- Job: turn both lid keys of a pod door together, 90 ±1° each, in one 40 mm stroke.
- Datum: midway between two guide blocks, in the plane of their tops; x along the stroke, z up.
- Guide blocks: M3 threads at x ±22.5 and ±37.5, z ±10.
- Keys: each has a 20√2 mm lever with a roller 10 across. The rollers stay at x ±129 and move between z -4 and 4.3. They reach from 1 in front of the plane to 6 behind it.
- Driver: its foot lies in the same plane, with M4 threads at x -32 and 12, z 23.
- Load: an air cylinder pushes the driver with up to 362 N along z 54. One jammed key may take all of it.
- Room: a cover 18 behind the plane; the cylinder's side at z 23, from 60 right of mid-stroke.
- Close to open panels, so wear particles matter.
- 200 a year.

Two upright slots in one rigid bar keep the keys in step: a 40 mm stroke swings each lever from 45° on one side to 45° on the other.

The rollers run on the slots' edges, so I choose bare stainless 304, which has no coating for them to wear off. At 5 mm thick it lies within the roller's 7 mm, with 1 mm to spare on each side.

The outline is cut by laser. The slots are milled afterwards, because their width sets the keys' accuracy: 10.1 mm on a 10 mm roller is 0.1 / 20 rad, or 0.3° of play. They are 21.1 mm long, which leaves about 1 mm beyond the roller's travel.

The bar is 282 x 32 mm. Outside each slot 6.95 mm remains. With all 362 N on one slot, that strip sees 362 · 21.1 / 4 / (5 · 6.95² / 6) = 47 MPa, which 304 carries easily.

A tab 56 mm wide rises 13 mm to meet the driver's foot. The rest stays low and passes 7 mm under the cylinder.

CAD program (build123d, mm):

```python
"""Latch bar. A double scotch yoke: one stroke turns both keys a quarter turn."""

from collections import namedtuple
from math import acos, sin, tan
from build123d import *

DOCK_STROKE = 70
KEY_X = 129
CLEARANCE = {2.5: 2.9, 3: 3.4, 4: 4.5, 5: 5.5, 6: 6.6, 8: 9}
CAP_HEAD = {2.5: 4.5, 3: 5.5, 4: 7, 5: 8.5, 6: 10}


def both(v, about=0):
    return about - v, about + v


def grid(us, vs):
    return [(u, v) for u in us for v in vs]


def around(centres, pattern):
    return [(a + u, b + v) for a, b in centres for u, v in pattern]


def rect(u0, u1, v0, v1, r=0):
    return [(u0, v0, r), (u1, v0, r), (u1, v1, r), (u0, v1, r)]


Guide = namedtuple("Guide", "rail_w rail_h pitch screw bore width length height holes_across holes_along")
GUIDE = {15: Guide(15, 15, 60, 4, 5.3, 34, 57, 28, 26, 26), 12: Guide(12, 8, 25, 3, 4.5, 27, 35, 13, 20, 15)}
AirCylinder = namedtuple("AirCylinder", "bore stroke length width height rod thread reach")
CYLINDER = {"dock": AirCylinder(20, DOCK_STROKE, 116, 40, 26, 8, 6, 19), "clamp": AirCylinder(16, 10, 50, 32, 20, 6, 5, 20), "latch": AirCylinder(32, 40, 90, 62, 40, 12, 10, 22)}
ROD_SEAT = 12
FloatingJoint = namedtuple("FloatingJoint", "diameter length")
FLOATING_JOINT, DRIVER_T = {"dock": FloatingJoint(16, 22), "latch": FloatingJoint(24, 30)}, 16  # between a rod and its guided slide
LATCH_THROW = CYLINDER["latch"].stroke / 2
LATCH_Z = 24
LATCH_BAR_T = 5
LATCH_CYLINDER, LATCH_BLOCK_X = (60, 78), 30
LATCH_DRIVER_X = LATCH_CYLINDER[0] - ROD_SEAT - FLOATING_JOINT["latch"].length - DRIVER_T / 2
LATCH_FOOT_W, LATCH_FOOT_H, LATCH_FOOT_Z = 56, 12, -31  # the driver's foot on the latch bar
LATCH_FOOT_SCREWS = grid(both((LATCH_FOOT_W - LATCH_FOOT_H) / 2), [LATCH_FOOT_Z])
CUT = Mode.SUBTRACT
FROM_FOOT = (Align.CENTER, Align.CENTER, Align.MIN)
WAY = {"+x": (1, 0, 0), "-x": (-1, 0, 0), "+y": (0, 1, 0), "-y": (0, -1, 0), "+z": (0, 0, 1), "-z": (0, 0, -1)}


def on_y(y, points):
    return [(u, y, v) for u, v in points]


def seat(point, way="+z", x=None):
    """A place whose z points along way."""
    z = Vector(WAY.get(way, way))
    return Plane(point, WAY.get(x, x) or ((0, 1, 0) if abs(z.X) > 0.01 else (1, 0, 0)), z).location


def seats(points, way="+z", x=None):
    return [seat(p, way, x) for p in points]


def outline(corners):
    """A face through the corners (u, v) or (u, v, radius)."""
    points, edges, ends = [Vector(*c[:2]) for c in corners], [], []
    for k, (p, corner) in enumerate(zip(points, corners)):
        radius = corner[2] if len(corner) > 2 else 0
        if not radius:
            ends.append((p, p))
            continue
        back, on = (points[k - 1] - p).normalized(), (points[(k + 1) % len(points)] - p).normalized()
        half = acos(back.dot(on)) / 2
        ends.append((p + back * (radius / tan(half)), p + on * (radius / tan(half))))
        edges.append(Edge.make_three_point_arc(ends[-1][0], p + (back + on).normalized() * (radius / sin(half) - radius), ends[-1][1]))
    edges += [Edge.make_line(a[1], b[0]) for a, b in zip(ends, ends[1:] + ends[:1]) if (a[1] - b[0]).length > 1e-6]
    return Face(Wire(edges))


def slab(corners, axis, start, end, mode=Mode.ADD):
    """Extrudes an outline along an axis. Its corners are (y, z) for x, (x, z) for y and (x, y) for z."""
    plane = {"x": Plane.YZ.offset(start), "y": Plane.XZ.offset(-start), "z": Plane.XY.offset(start)}[axis]
    extrude(plane * outline(corners), end - start, dir=WAY["+" + axis], mode=mode)


def rod(d, points, way, length, mode=Mode.ADD):
    with Locations(*[Plane(p, z_dir=WAY.get(way, way)) for p in points]):
        Cylinder(d / 2, length, align=FROM_FOOT, mode=mode)


def drill(d, points, way, depth):
    rod(d, points, way, depth, CUT)


def clear(m, points, way, depth, bore=0, sunk=False):
    """Clearance holes for M screws: plain, counterbored so deep, or countersunk."""
    drill(CLEARANCE[m], points, way, depth)
    if bore:
        drill(CAP_HEAD[m] + 1, points, way, bore)
    if sunk:
        with Locations(*seats(points, way)):
            Cone(1.12 * m, m / 2, 0.62 * m, align=FROM_FOOT, mode=CUT)


def slots(d, play, points, way, depth, along):
    """Holes drawn out by play: here the two yokes, along z."""
    for place in seats(points, way, along):
        extrude(place * outline(rect(*both((d + play) / 2), *both(d / 2), d / 2)), depth, dir=WAY[way], mode=CUT)


def block_holes(size):
    return grid(both(GUIDE[size].holes_across / 2), both(GUIDE[size].holes_along / 2))


LATCH_BAR_SCREWS = around(grid(both(LATCH_BLOCK_X), [0]), [(v, u) for u, v in block_holes(12)])

end, half_h, corner_r, yoke_w, yoke_play = KEY_X + 12, 16, 4, 10.1, 11
tab, axis = LATCH_DRIVER_X - LATCH_THROW, LATCH_CYLINDER[1] - LATCH_Z
tab_x, tab_top, tab_r, root_r = both(LATCH_FOOT_W / 2, tab), axis + LATCH_FOOT_Z + LATCH_FOOT_H / 2, 3, 5
with BuildPart() as p:
    slab([(-end, -half_h, corner_r), (end, -half_h, corner_r), (end, half_h, corner_r), (tab_x[1], half_h, root_r), (tab_x[1], tab_top, tab_r),
          (tab_x[0], tab_top, tab_r), (tab_x[0], half_h, root_r), (-end, half_h, corner_r)], "y", 0, LATCH_BAR_T)
    slots(yoke_w, yoke_play, on_y(0, grid(both(KEY_X), [0])), "+y", LATCH_BAR_T, "+z")
    clear(3, on_y(0, LATCH_BAR_SCREWS), "+y", LATCH_BAR_T)
    clear(4, on_y(0, around([(tab, axis)], LATCH_FOOT_SCREWS)), "+y", LATCH_BAR_T)

result = p.part
```
